Through an opening in a robot's hollow forearm a fitter reaches the plugs of a motor inside, and this part closes it. The opening is 230 x 100 mm in a flat machined face of 273 x 127 mm, whose aluminium rim can take M5 threads, and a 1 mm rubber gasket lies between. Dust and oil mist must stay out while the arm is thrown about, the part should stand out little from the arm, it is opened only for service, and 400 are needed a year.

With no load but the gasket's, a flat plate is enough. It is laser cut from 3 mm aluminium, 272 x 126 mm with 14 mm corners, so it covers the face without overhanging it. Tumbling takes off the sharp edges before painting.

A thin plate lifts between screws that stand far apart, and the gasket then leaks. Twelve M5 are therefore spread round the rim, none more than 60 mm from the next. Drawn to only 2 kN each, they press the rim's 11,000 mm² with about 2.2 MPa, which is enough for rubber and gentle on the threads in aluminium.

The holes are 5.5 mm, cut in the same pass as the outline. They lie 6.5 mm from the long edges and 10 mm from the short ones, in the middle of the rim. There are no bends or countersinks.

The model, in build123d:

```python
"""Hatch cover."""

import math
from functools import cache
from typing import NamedTuple
from build123d import *

LEAD_IN = 0.5  # chamfer of turned edges and bored mouths
STOCK = 4  # machining stock on castings
A6_WINDOW = (230, 100)
HATCH_T = 3
SLIT = 3
Z = Vector(0, 0, 1)
CENTRE = [(0, 0)]
CLEARANCE = {3: 3.4, 4: 4.5, 5: 5.5, 6: 6.6, 8: 9, 10: 11, 12: 13.5, 16: 17.5, 24: 26}
KEYS = {5: (5, 3, 2.3), 6: (6, 3.5, 2.8), 8: (7, 4, 3.3)}  # DIN 6885, by width: height, depth in the shaft and in the hub
GLANDS = {1.5: (2, 1.2), 2: (2.5, 1.6), 2.5: (3.4, 2)}  # O-ring grooves, by cord: width, depth; 20% squeeze, 80% fill at most
DRILL_POINT = 1 / math.tan(math.radians(59)) / 2  # length of a drill's point, in diameters


def corners_of(w, h, x=0, y=0):
    return [(x + i * w / 2, y + j * h / 2) for i, j in ((1, 1), (-1, 1), (-1, -1), (1, -1))]


class Bore(NamedTuple):
    """A round seat or pocket below a face; cored: the hole that is there before."""
    plane: Plane
    d: float
    depth: float
    cored: float = 0
    spots: list = CENTRE
    chamfer: float = LEAD_IN


class Facing(NamedTuple):
    """Stock taken off above a face, over a circle or a (length, width); inner: a hole in the face."""
    plane: Plane
    size: float | tuple
    stock: float = STOCK
    inner: float = 0
    spots: list = CENTRE


class Keyseat(NamedTuple):
    """A round-ended slot along the plane's x."""
    plane: Plane
    width: float
    length: float


class Groove(NamedTuple):
    """A groove in a bore, below the plane."""
    plane: Plane
    d: float
    width: float


class Gland(NamedTuple):
    """The groove for an O-ring in a face; lobes: (diameter, spots) of the pockets that it is led round."""
    plane: Plane
    bore: float
    cord: float
    lobes: tuple = ()


class Undercut(NamedTuple):
    """A ring cut away outside a diameter, below the plane."""
    plane: Plane
    d: float
    width: float


class Slit(NamedTuple):
    """A saw cut that lies in the plane: it runs along x and comes in from +y up to the origin."""
    plane: Plane
    length: float
    depth: float


HATCH_SIZE, HATCH_ROWS, HATCH_PITCH = (A6_WINDOW[0] + 42, A6_WINDOW[1] + 26), (A6_WINDOW[0] + 22, A6_WINDOW[1] + 13), 60  # the cover; its screws' rows and pitch
HATCH_BOLTS = [*corners_of(HATCH_ROWS[0], HATCH_PITCH), *corners_of(3 * HATCH_PITCH, HATCH_ROWS[1]), *corners_of(HATCH_PITCH, HATCH_ROWS[1])]


def revolved(points, plane=Plane.XY, mode=Mode.ADD, radius=0):
    """Revolves a closed (diameter, z) outline about the plane's normal; radius rounds its corners."""
    with BuildSketch(Plane(plane.origin, plane.x_dir, -plane.y_dir)) as half:
        with BuildLine():
            Polyline(*[(d / 2, z) for d, z in points], close=True)
        make_face()
        if radius:
            fillet([v for v in half.vertices() if v.X > 1e-6], radius)
    return revolve(half.sketch, Axis(plane.origin, plane.z_dir), mode=mode)


def sleeve(d, bore, low, high, plane=Plane.XY, mode=Mode.ADD):
    revolved([(bore, low), (d, low), (d, high), (bore, high)], plane, mode)


def slab(plane, size, radius, height, taper=0, mode=Mode.ADD):
    """A rectangle with round corners, extruded from the plane."""
    with BuildSketch(plane) as outline:
        RectangleRounded(*size, radius) if radius else Rectangle(*size)
    return extrude(outline.sketch, height, taper=taper, mode=mode)


def tap_drill(hole):
    return round(hole.d - hole.pitch + 0.001, 1)


def drilled_depth(hole):
    """How deep a blind hole is drilled at full diameter."""
    return hole.depth + 2 * hole.pitch


def cutter_outline(feature):
    """The (diameter, z) outline of what a round feature takes away."""
    if isinstance(feature, Facing):
        return [(0, 0), (feature.size, 0), (feature.size, feature.stock + 1), (0, feature.stock + 1)]
    if isinstance(feature, Groove):
        return [(0, 0), (feature.d, 0), (feature.d, -feature.width), (0, -feature.width)]
    d, depth = feature.d, feature.depth
    mouth = [(0, 0), (d + 2 * feature.chamfer, 0), (d, -feature.chamfer)] if feature.chamfer else [(0, 0), (d, 0)]
    if isinstance(feature, Bore):
        return [*mouth, (d, -depth), (0, -depth)]
    if feature.sink:
        mouth = [(0, 1), (feature.sink[0], 1), (feature.sink[0], -feature.sink[1]), (d, -feature.sink[1])]
    if feature.through:
        return [*mouth, (d, -depth), (0, -depth)]
    drill, floor = tap_drill(feature) if feature.pitch else d, drilled_depth(feature)
    return [*mouth, (d, -depth), *([(drill, -depth), (drill, -floor)] if drill < d else []), (0, -floor - drill * DRILL_POINT)]


def spots_of(feature, rise=0):
    """The places of a feature's holes, rise above its face."""
    return [feature.plane.location * Pos(u, v, rise) for u, v in getattr(feature, "spots", CENTRE)]


def gland_outline(gland, grow=0.0):
    """What the middle of an O-ring's groove encloses, or one of its sides."""
    with BuildSketch() as outline:
        Circle((gland.bore + gland.cord) / 2 + grow)
        if gland.lobes:
            with Locations(*gland.lobes[1]):
                Circle(gland.lobes[0] / 2 + grow)
            fillet([v for v in outline.vertices() if abs(v.Y) > 1], 6 - grow)
    return outline.sketch


def machine(*features):
    """Cuts faces, seats, holes, keyseats, grooves and slits, in turn."""
    for feature in features:
        if isinstance(feature, Keyseat):
            with BuildSketch(feature.plane) as slot:
                SlotOverall(feature.length, feature.width)
            extrude(slot.sketch, KEYS[feature.width][1], both=True, mode=Mode.SUBTRACT)
        elif isinstance(feature, Gland):
            width, depth = GLANDS[feature.cord]
            with BuildSketch(feature.plane) as groove:
                add(gland_outline(feature, width / 2))
                add(gland_outline(feature, -width / 2), mode=Mode.SUBTRACT)
            extrude(groove.sketch, depth, -feature.plane.z_dir, mode=Mode.SUBTRACT)
        elif isinstance(feature, Undercut):
            sleeve(2 * feature.d, feature.d, -feature.width, 0, feature.plane, Mode.SUBTRACT)
        elif isinstance(feature, Slit):
            with Locations(feature.plane.location * Pos(0, feature.depth / 2 + 1)):
                Box(feature.length + 2, feature.depth + 2, SLIT, mode=Mode.SUBTRACT)
        else:
            if isinstance(feature, Facing) and isinstance(feature.size, tuple):
                cutter = slab(Plane.XY, feature.size, 25 * (min(feature.size) > 50), feature.stock + 1, mode=Mode.PRIVATE)
            else:
                cutter = revolved(cutter_outline(feature), mode=Mode.PRIVATE)
            add([place * cutter for place in spots_of(feature)], clean=False, mode=Mode.SUBTRACT)


def hatch_blank():
    with BuildSketch() as blank:
        RectangleRounded(*HATCH_SIZE, 14)
        with Locations(*HATCH_BOLTS):
            Circle(CLEARANCE[5] / 2, mode=Mode.SUBTRACT)
    return blank.sketch


def flat_piece(blank, thickness, features, edge_break=0):
    with BuildPart() as piece:
        extrude(blank, thickness, Z)
        if edge_break:
            chamfer(piece.faces().filter_by(Axis.Z).edges(), edge_break)
        machine(*features.values())
    return piece.part


@cache
def make_hatch_cover():
    return flat_piece(hatch_blank(), HATCH_T, {})


result = make_hatch_cover()
```
